In a pen plotter a small stepper raises the pen slide by 12 mm in half a turn, at 900 degrees a second, and must hold it up without torque. Design what goes between them. The shaft is 5 mm thick with a flat 0.5 mm deep and stands 9 mm out of the mounting plate. The slide passes 10 mm in front of that plate and carries a ball-bearing roller, 7 mm across, that occupies the space from 6 to 9 mm off the plate. Fully raised, the roller's axis is 19.5 mm above the shaft. A guide rail ends 17 mm below the shaft. The slide pulls down with up to 3 N, and the motor gives 0.06 N m when running. There is one in each machine, 1,000 a year.

An eccentric round disc is the simplest cam for this: it can be turned, and at its top it stands at dead centre, so the slide's pull has no lever on the shaft. Half of 12 mm gives a throw of 6 mm. The roller's height then sets the radius: 19.5 - 6 - 3.5 = 10 mm. Turned down, the disc reaches 16 mm, 1 mm short of the guide rail. The steepest lever is 6.6 mm, so lifting takes 3 x 6.6 = 20 N mm of the motor's 60.

The disc is 8 mm wide in 6061 aluminium, with a 5.02 mm bore that leaves 1.5 mm of wall on its thin side. An M3 set screw comes through the thick side onto the flat. It sits 2.8 mm from the back, clear of the roller's track. Beyond 8.5 mm from the axis its hole opens to 3.4 mm, so only the inner part is threaded.

The model, in CadQuery:

```python
"""Lift cam. About the motor's shaft; the disc stands off toward +Y, the set screw comes from there.

z = 0 is the disc's back, 1 mm in front of the mounting plate; +Z points to the slide.
"""

import cadquery as cq

M3_CLEAR = 3.4
CAM_DIAMETER = 20
CAM_THROW = 6
CAM_WIDE = 8
CAM_SCREW = 2.8
CAM_BORE, CAM_THREAD_END = 5.02, 8.5

cam = (
    cq.Workplane("XY")
    .moveTo(0, CAM_THROW)
    .circle(CAM_DIAMETER / 2)
    .extrude(CAM_WIDE)
    .edges("%CIRCLE")
    .chamfer(0.3)
    .faces("<Z")
    .workplane(origin=(0, 0, 0))
    .hole(CAM_BORE)
)

screw = cq.Workplane("ZX", origin=(0, 0, CAM_SCREW))
cam = cam.cut(screw.circle(1.5).extrude(CAM_DIAMETER))  # M3
cam = cam.cut(screw.workplane(offset=CAM_THREAD_END).circle(M3_CLEAR / 2).extrude(CAM_DIAMETER))

result = cam
```
